The top of a mini servo: it closes the gear room, holds the upper ends of the gear axes and hangs the servo in its tray. Datum: centre of its lower rim, x towards the lead, z up; axes at y = 0.

1. Tray: top face at z = 2.8, cut-out 36.5 × 15.5, grommets with 4.2 necks spaced 43.2 × 7.5.
2. Output, x = 6.4: bearing 10 × 2.5 from z = 8.9, 144 N radial, 0.15 end play. The shaft leaves upward, 5.9 diameter, with a 0.6 cord ring in a 5.15 groove at z 11.75–12.55.
3. Pins: x = −2.4, in a bush 4.5 × 1.5 from z = 8.7, pin end z = 10.4; x = −9.15, 1.2 diameter, end z = 10.8, with a gear on it up to z = 8.55.
4. Gears: 12.88 diameter at x = 6.4 up to z = 4.75; 11.25 at x = −2.4 up to z = 8.35.
5. Deck's lip: 33.9 × 12.9, 0.85 high.
6. Screws from below: 1.6 at (±16, ±5.5), tips z = 5.4.
7. Rain; the seam to the deck takes a film of non-setting sealant; 50,000 a year.

One moulding in PA6-GF30 can combine housing, tabs and bearing seats. The body is 36 × 15 mm, with tabs 2.1 thick whose slots open to the tips, so grommets slide in. The mould parts at the tabs' underside.

Width is tight. Walls are 1 mm at the rim, but the 12.88 wheel needs 0.2 mm of room, so the inside is hollowed further there and leaves 0.8.

The bearing sits in a ring tied to both side walls, and ribs brace the pin hubs, because the tooth forces push them sideways. Bearing pocket, seal bore and pin seats are milled in one set-up to keep the gear centres. The pocket is 10.01 mm, a sliding fit, so the cover lifts off by hand.

A 6.2 bore leaves 0.525 mm for the 0.6 cord: 12% squeeze. The screws cut into 1.35 mm pilots and reach 5.4 mm deep.

The part in CadQuery (millimetres):

```python
"""Gear cover. Its lower rim, the brief's z = 0, lies here at z = 17.3; x and y are the same."""

import math
import cadquery as cq

LENGTH, WIDTH, CORNER_R = 36, 15, 1
SEAM_Z = 17.3
EDGE_R = 0.25
DRAFT, INNER_DRAFT = 1, 0.5
WALL = 1
SCREW_X = 16
SCREW_Y = 5.5
SCREW_PILOT = 1.35
POST_R = 1.75
SCREWS = [(i * SCREW_X, j * SCREW_Y) for i in (1, -1) for j in (1, -1)]
TAB_Z, TAB_T, TAB_SPAN, TAB_R, PRONG_R = 20.1, 2.1, 49.4, 0.7, 0.4
SLOT_X, SLOT_Y, SLOT_D, THROAT = 21.6, 3.75, 4.2, 2.5  # takes the grommets of a mini servo tray, 43.2 x 7.5
SHOULDER_Z, LEDGE_Z, ROOF_Z = 25.9, 29.2, 29.6
LEDGE_X0, LEDGE_X1, STEP_X, STEP_Z = -9.4, 9.6, -9.9, 28.4
ROOF_W, ROOF_X0, ROOF_X1, ROOF_SLOPE = 13, -14.5, 13.4, 28  # its ends lean in by this angle
BOSS_D, BOSS_Z, SHAFT_HOLE = 12.3, 30.1, 6.2
FRAME_X, FRAME_L, FRAME_RIM, FRAME_H = -7.45, 8.7, 0.55, 0.45
CEILING_Z, HUB_Z, HUB_D, HUB_RIB = 28.3, 26, 3.4, 0.7  # inside, and the hubs of the gear pins
RING_TIE, WHEEL_ROOM = 6, 0.2  # ties the bearing's ring to the sides; room round the output wheel
END_PLAY = 0.15  # of every gear
# module, teeth and shift of each gear
FIRST_PINION, SECOND_WHEEL = (0.3, 9, 0.4), (0.3, 36, -0.4)
THIRD_PINION, OUTPUT_WHEEL = (0.4, 13, 0.4), (0.4, 31, -0.4)


def centres(pinion, wheel):
    module, pinion_teeth, _ = pinion
    _, wheel_teeth, _ = wheel
    return module * (pinion_teeth + wheel_teeth) / 2


def tip_d(gear):
    module, teeth, shift = gear
    return module * (teeth + 2 + 2 * shift)


OUTPUT_X = 6.4
MIDDLE_X = OUTPUT_X - centres(THIRD_PINION, OUTPUT_WHEEL)  # the first and third gear share this pin
TOWER_X = MIDDLE_X - centres(FIRST_PINION, SECOND_WHEEL)  # the second gear turns on a tower above the motor
MIDDLE_PIN_L = 13
TOWER_PIN_D = 1.2
TOWER_PIN_L = 10
BUSH_D = 4.5
BUSH_L = 1.5
BUSH_PROUD = 0.1
PUSH_FIT = 0.005
LEAD_IN = 0.15
FIRST_Z = 16.2
FIRST_L = 2.2
SECOND_Z = 17.15
BELL_DEPTH = 3.5
THIRD_Z = FIRST_Z + FIRST_L
THIRD_STUB_L = 3.5
THIRD_L = HUB_Z - END_PLAY - THIRD_Z
THIRD_WHEEL_Z = THIRD_Z + THIRD_L - THIRD_STUB_L
BEARING_OUTSIDE, BEARING_WIDTH = 10, 2.5
UPPER_Z = 26.2
TOWER_TOP = SECOND_Z + BELL_DEPTH
TOWER_SEAT = 2.55
MIDDLE_PIN_Z, TOWER_PIN_Z = FIRST_Z - BUSH_L, TOWER_TOP - TOWER_SEAT
PIN_ROOM_H, PIN_ROOM_D = 0.25, 1.8  # the cover traps both pins
TOWER_PIN_END = TOWER_PIN_Z + TOWER_PIN_L + PIN_ROOM_H
RING_Z, BEARING_SEAT_Z = UPPER_Z + 0.2, UPPER_Z + BEARING_WIDTH + END_PLAY  # mouth and shoulder of the upper bearing's pocket
RING_LAND, RING_RELIEF = 0.6, 0.1  # the shoulder bears on the outer ring only


def level(z, way=1):
    """The level plane at z, looking up or (way -1) down."""
    return cq.Workplane(cq.Plane((0, 0, z), (1, 0, 0), (0, 0, way)))


def tan(degrees):
    return math.tan(math.radians(degrees))


def cone(r1, r2, height, x, y, z):
    """An upright cone, r1 at its foot and r2 at its top."""
    return cq.Solid.makeCone(r1, r2, height, cq.Vector(x, y, z))


def rounded_rect(length, width, radius):
    return cq.Sketch().rect(length, width).vertices().fillet(radius).reset()


def drafted(outline, z, to, angle):
    """A prism of that outline from z to another level, its sides leaning in by the angle."""
    return level(z, math.copysign(1, to - z)).placeSketch(outline).extrude(abs(to - z), taper=angle)


def case_outline(inset=0.0, radius=CORNER_R):
    return rounded_rect(LENGTH - 2 * inset, WIDTH - 2 * inset, radius)


def pocket(z, to, wall=WALL):
    """The drafted inside of a moulding, between its four screw posts, from its mouth at z to its floor."""
    lean = (to - z) * tan(INNER_DRAFT)
    room = drafted(case_outline(wall, EDGE_R / 2), z, to, INNER_DRAFT)
    for x, y in SCREWS:
        room = room.cut(cone(POST_R, POST_R + lean, to - z, x, y, z))
    return room


def lead_in(z, d, at, size=2 * LEAD_IN):
    """The countersink for the mouth of a hole of that diameter, which runs upward."""
    return cone(d / 2 + size, d / 2, size, *at, z)


def shoulder_profile(drop=0.0):
    """The cover's side view, without the raised roof."""
    end = LENGTH / 2
    return [(-end, SEAM_Z - 1), (end, SEAM_Z - 1), (end, SHOULDER_Z - drop), (LEDGE_X1, LEDGE_Z - drop),
            (LEDGE_X0, LEDGE_Z - drop), (STEP_X, STEP_Z - drop), (-end, SHOULDER_Z - drop)]


def roof_block(wall=0.0, top=ROOF_Z):
    """The raised roof, or with a wall the room inside it."""
    foot = SHOULDER_Z - 2 * wall
    sections = []
    for z in (foot, top):
        run = (ROOF_Z - z) * tan(ROOF_SLOPE) - wall
        section = rounded_rect(ROOF_X1 - ROOF_X0 + 2 * run, ROOF_W - 2 * wall + 2 * (ROOF_Z - z) * tan(DRAFT), 0.4)
        sections.append(section.moved(cq.Location(cq.Vector((ROOF_X0 + ROOF_X1) / 2, 0, z))))
    return cq.Workplane().placeSketch(*sections).loft(ruled=True).faces(">Z").edges().fillet(EDGE_R)


def cover_room():
    shoulders = cq.Workplane("XZ").polyline(shoulder_profile(drop=1.1 * WALL)).close().extrude(WIDTH, both=True)
    return pocket(SEAM_Z, CEILING_Z).intersect(shoulders.union(roof_block(1.1 * WALL, CEILING_Z)))


def tab_outline(inset=0.0):
    """Both tabs in one plate, each with two open slots."""
    x0, x1, y1 = SLOT_X + 1, TAB_SPAN, SLOT_Y + THROAT / 2 + 0.1
    prongs = cq.selectors.BoxSelector((x0, -y1, -1), (x1, y1, 1)) + cq.selectors.BoxSelector((-x1, -y1, -1), (-x0, y1, 1))
    return (
        rounded_rect(TAB_SPAN - 2 * inset, WIDTH - 2 * inset, TAB_R - inset)
        .rarray(2 * SLOT_X, 2 * SLOT_Y, 2, 2)
        .circle(SLOT_D / 2 + inset, mode="s")
        .reset()
        .rarray(TAB_SPAN, 2 * SLOT_Y, 2, 2)
        .rect(TAB_SPAN - 2 * SLOT_X, THROAT + 2 * inset, mode="s")
        .reset()
        .clean()
        .vertices(prongs)
        .fillet(PRONG_R - inset)
        .reset()
    )


# body, with sloping shoulders and the raised roof
cover = drafted(case_outline(), TAB_Z, LEDGE_Z, DRAFT).intersect(
    cq.Workplane("XZ").polyline(shoulder_profile()).close().extrude(WIDTH, both=True)
)
cover = (
    cover.edges()
    .filter(lambda e: e.BoundingBox().zmin > SHOULDER_Z - 0.1 and e.BoundingBox().ylen < WIDTH - 1)
    .fillet(EDGE_R)
    .union(roof_block())
    .union(drafted(case_outline(), TAB_Z, SEAM_Z, INNER_DRAFT))
)

# mounting tabs, each with two open slots
plate = (
    cq.Workplane()
    .placeSketch(
        tab_outline().moved(cq.Location(cq.Vector(0, 0, TAB_Z))),
        tab_outline(TAB_T * tan(DRAFT)).moved(cq.Location(cq.Vector(0, 0, TAB_Z + TAB_T))),
    )
    .loft(ruled=True)
    .faces(">Z")
    .edges()
    .fillet(EDGE_R / 2)
)
cover = cover.union(plate)

# boss round the shaft, frame round the label
boss = level(ROOF_Z).center(OUTPUT_X, 0).circle(BOSS_D / 2).extrude(BOSS_Z - ROOF_Z).faces(">Z").edges().fillet(EDGE_R / 2)
frame = (
    level(LEDGE_Z)
    .center(FRAME_X, 0)
    .rect(FRAME_L, ROOF_W)
    .extrude(ROOF_Z + FRAME_H - LEDGE_Z)
    .edges("|Z")
    .fillet(EDGE_R)
)
label = (
    level(ROOF_Z)
    .center(FRAME_X, 0)
    .rect(FRAME_L - 2 * FRAME_RIM, ROOF_W - 2 * FRAME_RIM)
    .extrude(FRAME_H)
    .edges("|Z")
    .fillet(EDGE_R)
)
cover = cover.union(boss).union(frame).cut(label)

# gear room, hollowed further beside the output wheel, with the hubs of both pins and the bearing's ring
wheel_r, wheel_h = tip_d(OUTPUT_WHEEL) / 2 + WHEEL_ROOM, THIRD_WHEEL_Z + END_PLAY - SEAM_Z
wheel_lean = wheel_h * tan(INNER_DRAFT) / 2
cover = cover.cut(cover_room()).cut(cone(wheel_r + wheel_lean, wheel_r - wheel_lean, wheel_h, OUTPUT_X, 0, SEAM_Z))
for x, z, d in ((MIDDLE_X, HUB_Z + BUSH_PROUD, BUSH_D + 2 * WALL), (TOWER_X, HUB_Z, HUB_D)):
    hub_h = CEILING_Z - z + 0.2
    cover = cover.union(cq.Workplane(obj=cone(d / 2, d / 2 + hub_h * tan(DRAFT), hub_h, x, 0, z)))
ring = (
    cq.Sketch()
    .push([(OUTPUT_X, 0)])
    .circle(BEARING_OUTSIDE / 2 + WALL)
    .rect(RING_TIE, WIDTH - 1.6 * WALL)
    .reset()
    .push([((TOWER_X + OUTPUT_X) / 2, 0)])
    .rect(OUTPUT_X - TOWER_X, WALL)
    .reset()
    .push([(MIDDLE_X, 0), (TOWER_X, 0)])  # the last two meshes push the hubs sideways
    .rect(HUB_RIB, WIDTH - 1.6 * WALL)
    .reset()
    .clean()
)
cover = cover.union(level(RING_Z).placeSketch(ring).extrude(CEILING_Z - UPPER_Z))

# bearing pocket, a sliding fit; relief for the inner ring; the bore that the shaft's ring seals in, with its lead-in
bore, hole, seat, relief = BEARING_OUTSIDE / 2 + PUSH_FIT, SHAFT_HOLE / 2, BEARING_SEAT_Z, BEARING_SEAT_Z + RING_RELIEF
bearing_pocket = (
    cq.Workplane("XZ", origin=(OUTPUT_X, 0, 0))
    .polyline([(0, RING_Z), (bore + 0.2, RING_Z), (bore, RING_Z + 2 * LEAD_IN), (bore, seat), (bore - RING_LAND, seat), (bore - RING_LAND, relief),
               (hole + LEAD_IN, relief), (hole, relief + 2 * LEAD_IN), (hole, BOSS_Z), (0, BOSS_Z)])
    .close()
    .revolve(360, (0, 0, 0), (0, 1, 0))
)
cover = cover.cut(bearing_pocket)

# seats of the bush and the tower pin, pilot holes of the case screws
cover = (
    cover.cut(level(HUB_Z).center(MIDDLE_X, 0).circle(BUSH_D / 2).extrude(BUSH_L))
    .cut(level(HUB_Z).center(MIDDLE_X, 0).circle(PIN_ROOM_D / 2).extrude(MIDDLE_PIN_Z + MIDDLE_PIN_L + PIN_ROOM_H - HUB_Z))
    .cut(level(HUB_Z).center(TOWER_X, 0).circle(TOWER_PIN_D / 2).extrude(TOWER_PIN_END - HUB_Z))
    .cut(lead_in(HUB_Z, TOWER_PIN_D, (TOWER_X, 0)))
    .cut(level(SEAM_Z).pushPoints(SCREWS).circle(SCREW_PILOT / 2).extrude(SHOULDER_Z - WALL / 2 - SEAM_Z))
)
for at in SCREWS:
    cover = cover.cut(lead_in(SEAM_Z, SCREW_PILOT, at))

result = cover
```
